A 9 g camera sits in the nose of a quadcopter between two identical upright side pieces. Design that piece. The origin is the camera's pivot, x to the tail, y up.

- The floor is at y = -14 and the roof at y = 21, held apart by posts. The floor is 3 mm thick and the roof 2 mm.
- Each has a slot of 7.05 x 2.55 mm for you, long side along x, centred at x = 2 in the floor and x = 7 in the roof. The roof goes on last.
- The camera is 19 mm square and has M2 threads on each side, at the pivot and 4.5 mm behind it. Its lens ends 12.5 mm ahead of the pivot.
- It must tilt from level to 40 degrees up, stop there, and stay where the pilot clamps it. A thin washer lies between camera and side piece.

Flight pulls reach 80 m/s². Keep it light. The need is 800 a year.

The slots are 2.55 mm wide, so 2.5 mm phenolic laminate fits, and routing gives the whole shape in one go.

Tabs 7 mm long stand in the slots. They are 2.8 and 1.96 mm high, so neither pokes through its plate. Between the shoulders the piece is 35.04 mm high, 0.04 mm more than the gap, so the closed roof clamps it without screws. Round reliefs beside the tabs let the shoulders seat.

The pivot is a 2.2 mm hole, and its M2 screw also clamps the camera by friction. A curved slot of 4.5 mm radius takes a second screw and ends the tilt at 0 and 40 degrees. The pull on the camera is only 0.009 x 80 = 0.7 N.

The foot is 32 mm long against tipping. The front edge bulges to 14 mm ahead of the pivot and shields the camera from the side. Two windows save weight.

CAD program (CadQuery, mm):

```python
"""Camera plate. The pivot is at the origin; x points to the tail and y up."""

import math
import cadquery as cq

PAD_H = 10
ARM_T = 6
MAIN_T = 3
TOP_T = 2
SIDE_T = 2.5
STANDOFF_L = 35
M2_CLEAR = 2.2
Z_ARM = PAD_H
Z_MAIN = Z_ARM + ARM_T
Z_DECK = Z_MAIN + MAIN_T
Z_ROOF = Z_DECK + STANDOFF_L
CAMERA_Y = -93
CAMERA_Z = 33
CAMERA_TILT_MAX = 40
TAB_L, TAB_RELIEF, TOP_TAB_Y = 7, 1.2, -86
FOOT_TAB_Y = -91
GUIDE_R = 4.5
NIP = 0.04  # the plate is this much higher than the gap between floor and roof, and the closed roof clamps it


def polar(radius, angle):
    return radius * math.cos(math.radians(angle)), radius * math.sin(math.radians(angle))


def outline(corners):
    """A closed wire from corners (x, y, radius): straight sides joined by tangent arcs."""
    ends = []
    for before, (x, y, r), after in zip(corners[-1:] + corners, corners, corners[1:] + corners):
        at = cq.Vector(x, y)
        a, b = (cq.Vector(*before[:2]) - at).normalized(), (cq.Vector(*after[:2]) - at).normalized()
        half = a.getAngle(b) / 2
        ends.append((at + a * (r / math.tan(half)), at + (a + b).normalized() * (r / math.sin(half) - r), at + b * (r / math.tan(half))))
    wire = cq.Workplane("XY").moveTo(ends[-1][2].x, ends[-1][2].y)
    for start, middle, end in ends:
        wire = wire.lineTo(start.x, start.y).threePointArc((middle.x, middle.y), (end.x, end.y))
    return wire.close()


foot, roof = Z_DECK - CAMERA_Z, Z_ROOF + NIP - CAMERA_Z
tabs = [(FOOT_TAB_Y - CAMERA_Y, foot, -(MAIN_T - 0.2)), (TOP_TAB_Y - CAMERA_Y, roof, TOP_T - NIP)]

plate = outline([(-10, foot, 1), (22, foot, 1), (16, 3, 20), (16, roof, 1), (-2, roof, 2), (-15, 2, 9)]).extrude(SIDE_T)
for x, y, length in tabs:
    reliefs = (  # lets the shoulders seat
        cq.Workplane("XY")
        .pushPoints([(x - TAB_L / 2 - TAB_RELIEF, y), (x + TAB_L / 2 + TAB_RELIEF, y)])
        .circle(TAB_RELIEF)
        .extrude(SIDE_T)
    )
    tab = cq.Workplane("XY").center(x, y + length / 2).rect(TAB_L, abs(length)).extrude(SIDE_T)
    plate = plate.cut(reliefs).union(tab)

plate = plate.cut(outline([(-5, 6, 1.5), (12, 6, 1.5), (12, 16, 1.5), (1, 16, 1.5)]).extrude(SIDE_T))
plate = plate.cut(outline([(6.5, -9.5, 1.5), (16.5, -9.5, 1.5), (13, 2.5, 1.5), (9, 2.5, 1.5)]).extrude(SIDE_T))

slot_r = M2_CLEAR / 2
inner, outer = GUIDE_R - slot_r, GUIDE_R + slot_r
end_x, end_y = polar(GUIDE_R, -CAMERA_TILT_MAX)
cap_x, cap_y = polar(slot_r, -CAMERA_TILT_MAX - 90)
guide = (  # ends the tilt
    cq.Workplane("XY")
    .moveTo(inner, 0)
    .threePointArc((GUIDE_R, slot_r), (outer, 0))
    .threePointArc(polar(outer, -CAMERA_TILT_MAX / 2), polar(outer, -CAMERA_TILT_MAX))
    .threePointArc((end_x + cap_x, end_y + cap_y), polar(inner, -CAMERA_TILT_MAX))
    .threePointArc(polar(inner, -CAMERA_TILT_MAX / 2), (inner, 0))
    .close()
    .extrude(SIDE_T)
)
pivot = cq.Workplane("XY").circle(M2_CLEAR / 2).extrude(SIDE_T)

result = plate.cut(guide).cut(pivot)
```
